A gauge's coin cell drops into its well from above, and this part must touch the side of its can, the plus pole, with about 1 N. Distances are from the start of the solder pad and the top of the circuit board: an insulating floor 2.1 mm up begins 3.3 mm along, the can's nearest side is 7.25 mm along and spans heights of 4.1 to 6.4 mm, and a lid closes the space at 6.4 mm from 7.1 mm along. Before the lid's edge, a notch in the housing, from 5.8 mm along, leaves room up to 7.1 mm. Nearer the pad, the display's glass hangs 2.6 mm up as far as 3.9 mm along, and its frame 3.1 mm up as far as 5 mm along. The minus contact, 2 mm wide, runs parallel with its centre line 3 mm away and must never be touched. Each of the 4,000 gauges a year needs one, for currents below 1 mA in dry air.

The contact presses sideways while the cell arrives from above, so the spring has to stand up and guide the cell past itself. It is 0.2 mm phosphor bronze, 2 mm wide, laser cut, bent and nickel plated.

After a 1.8 mm solder foot, two right-angle bends raise it 2.1 mm to the floor. A 3 mm flat follows, then the strip rises at 57° toward the cell. A last bend of 68° turns the tip back, away from the can, as a lead-in for the cell.

The knee between these runs is about 4.9 mm above the board, on the can's straight side. Free, it reaches about 0.55 mm into the can's place, and the cell pushes it back; the force is estimated at 1.1 N, to be tested. Free, the tip ends about 0.2 mm below the level of the lid's underside. The cell's push tilts the strip back by about 10° and lifts it: the knee goes up to about 5.4 mm, still on the can's straight side, and the tip to about 6.7 mm. That is above the lid's underside, but the tip has then moved back into the notch, about 0.4 mm under its roof, and the strip passes about 0.6 mm short of the lid's edge. The flat lifts too, and clears the glass by about 0.15 mm. Every inside radius is 0.4 mm, twice the thickness.

The model, in FreeCAD:

```python
"""Plus contact. Drawn free, leaning 0.55 into the can, which bends it back with 1.1 N."""

import math

import FreeCAD as App
import Part
from FreeCAD import Vector

CONTACT_W = 2
SOLDER_L = 1.8
PLUS_T, PLUS_RUNS, PLUS_BENDS = 0.2, (SOLDER_L, 1.1, 3, 2.6, 1.2), (90, -90, 57, 68)
runs = PLUS_RUNS
bends = PLUS_BENDS
thickness = PLUS_T
width = CONTACT_W


def polar(length, angle):
    direction = math.radians(angle)
    return Vector(length * math.cos(direction), 0, length * math.sin(direction))


radius = 2.5 * thickness
start = Vector(0, 0, thickness / 2)
end = start + Vector(runs[0], 0, 0)
edges = [Part.LineSegment(start, end).toShape()]
heading = 0
for length, angle in zip(runs[1:], bends):
    start = end
    half_chord = 2 * radius * math.sin(math.radians(abs(angle) / 4))
    chord = 2 * radius * math.sin(math.radians(abs(angle) / 2))
    middle = start + polar(half_chord, heading + angle / 4)
    end = start + polar(chord, heading + angle / 2)
    edges.append(Part.Arc(start, middle, end).toShape())
    heading += angle
    start = end
    end = start + polar(length, heading)
    edges.append(Part.LineSegment(start, end).toShape())
path = Part.Wire(edges)

profile = Part.makePolygon(
    [
        Vector(0, -width / 2, 0),
        Vector(0, width / 2, 0),
        Vector(0, width / 2, thickness),
        Vector(0, -width / 2, thickness),
        Vector(0, -width / 2, 0),
    ]
)
strip = path.makePipeShell([profile], True, False).removeSplitter()

result = strip
Part.show(result)
```
